A humidifier evaporates water from an open pan that hangs under a steel deck. This part closes the pan's right end, carries that end's weight, and holds the float valve that fills the pan. 1,000 a year.

Datum: the underside of the pan's floor, on its middle line. The pan is a trough of 1.2 mm stainless sheet, 190 mm wide and 60 mm high, to be welded on watertight. The deck's underside is 190 mm above the datum. It has two M5 threads for screws from below, 80 mm apart and 16 mm beyond the end of the trough. The valve has an M12 shank; its axis must be level and 100 mm up, so that its body stays clear of the rim and dirty water can't be drawn back into the mains. The full pan puts about 40 N on each end. Expect hot water, scale and radiant heat from lamps above.

Closing, hanging and holding the valve all happen in one upright plane, so one sheet can do all three. I use 1.2 mm stainless 304, like the trough: it withstands hot, scaling water, and equal thicknesses weld easily.

The lower part is a plate 194 mm wide and 63 mm high. It stands 2 mm past the trough at each side and 3 mm below it, which gives the TIG weld an edge to run along.

From its middle a 110 mm wide strap rises to the deck and turns outward in a 26 mm flange with two 5.3 mm holes. Turned outward, the screws can be reached from below without the trough in the way. The load's offset of about 15 mm bends the flange to 40 x 15 / 26 = 23 MPa, which is little.

The valve's 12.5 mm hole is in the strap, 40 mm above the rim. The blank is laser cut and folded once.

CAD program (FreeCAD, mm):

```python
"""Valve pan end. Y is up, from the underside of the pan's floor; Z points away from the pan, from the plate's outer face."""

import math

import FreeCAD as App
import Part
from FreeCAD import Vector

CLEAR = 5.3
PAN_T = 1.2
BATH_L, BATH_W, BATH_H, BATH_DROP, HANGER_W = 680, 190, 60, 190, 110
AIR_GAP = 40

SCREW_Z = (BATH_L + 32) / 2 - (BATH_L / 2 + PAN_T)
BATH_SCREWS = [(-(HANGER_W - 30) / 2, SCREW_Z), ((HANGER_W - 30) / 2, SCREW_Z)]
FLOAT_VALVE = (0, BATH_H + AIR_GAP)

valve = True

end = Part.makeBox(
    BATH_W + 4, BATH_H + 3, PAN_T, Vector(-(BATH_W + 4) / 2, -3, -PAN_T)
)

# it hangs from the deck
x0 = -HANGER_W / 2
bend_y = BATH_DROP - 2 * PAN_T
c45 = math.sqrt(0.5)

p1 = Vector(x0, 0, -PAN_T)
p2 = Vector(x0, bend_y, -PAN_T)
outer_mid = Vector(x0, bend_y + 2 * PAN_T * c45, PAN_T - 2 * PAN_T * c45)
p3 = Vector(x0, BATH_DROP, PAN_T)
p4 = Vector(x0, BATH_DROP, 26)
p5 = Vector(x0, BATH_DROP - PAN_T, 26)
p6 = Vector(x0, BATH_DROP - PAN_T, PAN_T)
inner_mid = Vector(x0, bend_y + PAN_T * c45, PAN_T - PAN_T * c45)
p7 = Vector(x0, bend_y, 0)
p8 = Vector(x0, 0, 0)

profile = Part.Wire([
    Part.LineSegment(p1, p2).toShape(),
    Part.Arc(p2, outer_mid, p3).toShape(),
    Part.LineSegment(p3, p4).toShape(),
    Part.LineSegment(p4, p5).toShape(),
    Part.LineSegment(p5, p6).toShape(),
    Part.Arc(p6, inner_mid, p7).toShape(),
    Part.LineSegment(p7, p8).toShape(),
    Part.LineSegment(p8, p1).toShape(),
])
hanger = Part.Face(profile).extrude(Vector(HANGER_W, 0, 0))
end = end.fuse(hanger).removeSplitter()

for x, z in BATH_SCREWS:
    end = end.cut(
        Part.makeCylinder(CLEAR / 2, 24, Vector(x, BATH_DROP - 12, z), Vector(0, 1, 0))
    )

if valve:
    end = end.cut(Part.makeCylinder(12.5 / 2, 24, Vector(*FLOAT_VALVE, -12)))

result = end
Part.show(result)
```
